This is the body of a small 24 V motor with a built-in controller. Z runs back from the motor's mounting face; angles count from X, with 90° on top.

- End shields seat at Z 6 and Z 84, each with a 39.96 mm spigot 3.2 mm long and four M3 screws on a 46 mm circle, on the diagonals, reaching 8 mm in.
- The stator, 39.94 mm across, enters from the front and must stop at Z 41. Its key at 45° is 1.1 mm wide and 0.8 high. Behind it a 38.6 mm board and its short pins reach Z 51; its pin strip, 4 mm along the radius and 12 mm across, centred at radius 14 at 180°, runs on to Z 73.9 and plugs into the controller.
- A 39.5 mm controller board enters from the rear and rests at Z 76.6. Three M2 screws sit at radius 17, at 32°, 148° and 300°; a tab 3 mm wide reaches radius 20.8 at 200°.
- A connector comes from inside at Z 56, on top: 18 mm body with a flat 8.1 behind its axis, 20 mm flange.
- Outside: within 50 x 50 mm.
- It carries the winding's heat away.
- 20,000 a year, at low cost.

Nearly everything the housing holds runs lengthwise, so an extruded 6063-T6 profile gives it without draft: four open screw channels, three rails for the controller and a 3.3 mm keyway for its tab. The stator's key runs in the 1.3 mm slit of one channel.

The profile is 44 mm across flats. Twelve sides leave metal at the corners, where about 2 mm remains outside each M3 thread.

Boring adds the seats. The 40 mm front bore takes spigot and stator, and ends in a step to 39.2 mm at Z 41, which stops the stack but lets the 38.6 mm board pass. The rails reach in to radius 14.7, so they are bored away up to Z 53, clear of the board's short pins; its pin strip passes the rail at 148° with 0.7 mm to spare. At the rear they end at Z 76.6 as seats for the controller, each tapped M2.

The connector's hole is D-shaped, so the body cannot turn. A 20.4 mm spot face inside leaves a flat 2.4 mm wall for its flange.

The part in build123d (millimetres):

```python
"""Housing."""

import math
from build123d import *

WIDTH, LENGTH = 44, 90
FLAT, FACET_ANGLE, CORNER_R = 20, 18, 3
SHIELD_T = 6
SCREW_PCD = 46
EDGE_R = 0.5
LEAD_IN = 0.3
RAW_BORE, STATOR_BORE, STOP_BORE = 38.4, 40, 39.2  # as extruded; the seats at both ends; the step that stops the stator, which enters from the front
CHANNEL_D, CHANNEL_SLIT, CHANNEL_TAP = 2.5, 1.3, 10  # open screw channels, tapped M3 at both ends
RAIL_W, RAIL_Z = 4.6, 53  # three extruded rails carry the controller; ahead of RAIL_Z they are bored away
KEYWAY_W, KEYWAY_R, KEYWAY_ANGLE = 3.3, 21.2, 200  # clocks the controller before its sockets meet the pins
HOUSING_L = LENGTH - 2 * SHIELD_T
SHEETS, SHEET_T, STACK_Z = 50, 0.5, 16
STACK_L = SHEETS * SHEET_T
STACK_END = STACK_Z + STACK_L
CONTROLLER_Z = 76.6
BOARD_SCREW_CIRCLE = 17
BOARD_SCREW_ANGLES = (32, 148, 300)
BOARD_TAP = 5.5
BOARD_DRILL = 7
CONNECTOR_Z = 56
BODY_THREAD = 18
BODY_FLAT, PANEL_PLAY, PANEL_R = 8.1, 0.05, 1.5  # the flat, on the rear side, keeps it from turning in its D-shaped hole
PANEL_T = 2.4
FLANGE_SEAT_D = 20.4
CONNECTOR_DEPTH = 6.5
FOOT = (Align.CENTER, Align.CENTER, Align.MIN)
HANG = (Align.CENTER, Align.CENTER, Align.MAX)


def polar(r, angle, *z):
    return (r * math.cos(math.radians(angle)), r * math.sin(math.radians(angle)), *z)


def radial(r, angle, z=0):
    """A place whose X points away from the shaft."""
    return Rot(Z=angle) * Pos(r, 0, z)


def turned(corners, angle):
    """Corners (x, y, radius), turned about the axis."""
    return [(*tuple(Vector(x, y).rotate(Axis.Z, angle))[:2], r) for x, y, r in corners]


def outline(corners, z=0):
    """A sketch through corners (x, y, radius)."""
    with BuildSketch(Plane.XY.offset(z)) as sketch:
        with BuildLine():
            FilletPolyline(*[c[:2] for c in corners], radius=[c[2] for c in corners], close=True)
        make_face()
    return sketch.sketch


def section(*points):
    """Half the section of a round piece, through points (diameter, z)."""
    with BuildSketch(Plane.XZ) as sketch:
        Polygon(*[(d / 2, z) for d, z in points], align=None)
    return sketch.sketch


def round_solid(sketch):
    with BuildPart() as solid:
        revolve(sketch, Axis.Z)
    return solid.part


def blind_hole_section(thread, pitch, tapped, drilled):
    """A tapped hole from z = 0 inward, with the drill's point."""
    core = thread - pitch
    return section((0, 0), (thread, 0), (thread, tapped), (core, tapped), (core, drilled), (0, drilled + core / 2 / math.tan(math.radians(70))))


def profile_corners():
    """The twelve-sided outline that housing and shields share."""
    fall = math.tan(math.radians(FACET_ANGLE))
    corner = (WIDTH / 2 + fall * FLAT / 2) / (1 + fall)
    side = [(WIDTH / 2, -FLAT / 2, 0), (WIDTH / 2, FLAT / 2, 0), (corner, corner, CORNER_R)]
    return [c for quarter in range(4) for c in turned(side, 90 * quarter)]


def extrusion_section(z=0):
    with BuildSketch() as bore:
        Circle(RAW_BORE / 2)
        for angle in BOARD_SCREW_ANGLES:
            with Locations(radial(BOARD_SCREW_CIRCLE + RAIL_W / 2, angle)):
                SlotCenterToCenter(RAIL_W, RAIL_W, mode=Mode.SUBTRACT)
        fillet(bore.vertices().filter_by(lambda v: v.X < RAW_BORE / 2 - 0.01 and math.hypot(v.X, v.Y) > RAW_BORE / 2 - 0.01), EDGE_R)
        with Locations(radial(KEYWAY_R - KEYWAY_W, KEYWAY_ANGLE)):
            RectangleRounded(2 * KEYWAY_W, KEYWAY_W, EDGE_R)
    with BuildSketch(Plane.XY.offset(z)) as sketch:
        add(outline(profile_corners()))
        add(bore.sketch, mode=Mode.SUBTRACT)
        with PolarLocations(SCREW_PCD / 2, 4, 45):
            Circle(CHANNEL_D / 2, mode=Mode.SUBTRACT)
            Rectangle(SCREW_PCD / 4, CHANNEL_SLIT, align=(Align.MAX, Align.CENTER), mode=Mode.SUBTRACT)
    return sketch.sketch


front, rear, mouth = SHIELD_T, LENGTH - SHIELD_T, STATOR_BORE + 2 * LEAD_IN
top = Plane((0, WIDTH / 2, CONNECTOR_Z), x_dir=(0, 0, 1), z_dir=(0, 1, 0))
with BuildPart() as housing:
    extrude(extrusion_section(front), HOUSING_L)
    revolve(section((0, front), (mouth, front), (STATOR_BORE, front + LEAD_IN), (STATOR_BORE, STACK_END), (STOP_BORE, STACK_END), (STOP_BORE, RAIL_Z), (0, RAIL_Z)),
            Axis.Z, mode=Mode.SUBTRACT)
    revolve(section((0, CONTROLLER_Z), (STATOR_BORE, CONTROLLER_Z), (STATOR_BORE, rear - LEAD_IN), (mouth, rear), (0, rear)), Axis.Z, mode=Mode.SUBTRACT)
    with Locations((0, 0, front), (0, 0, rear - CHANNEL_TAP)):
        with PolarLocations(SCREW_PCD / 2, 4, 45):
            Cylinder(3 / 2, CHANNEL_TAP, align=FOOT, mode=Mode.SUBTRACT)
    with Locations([Pos(*polar(BOARD_SCREW_CIRCLE, a, CONTROLLER_Z)) * Rot(X=180) for a in BOARD_SCREW_ANGLES]):
        add(round_solid(blind_hole_section(2, 0.4, BOARD_TAP, BOARD_DRILL)), mode=Mode.SUBTRACT)
    with BuildSketch(top) as hole:
        Circle(BODY_THREAD / 2 + PANEL_PLAY)
        split(bisect_by=Plane.YZ.offset(BODY_FLAT + PANEL_PLAY), keep=Keep.BOTTOM)
        fillet(hole.vertices().group_by(Axis.X)[-1], PANEL_R)
    extrude(amount=-PANEL_T, mode=Mode.SUBTRACT)
    with Locations(top.offset(-PANEL_T)):
        Cylinder(FLANGE_SEAT_D / 2, CONNECTOR_DEPTH - PANEL_T, align=HANG, mode=Mode.SUBTRACT)

result = housing.part
```
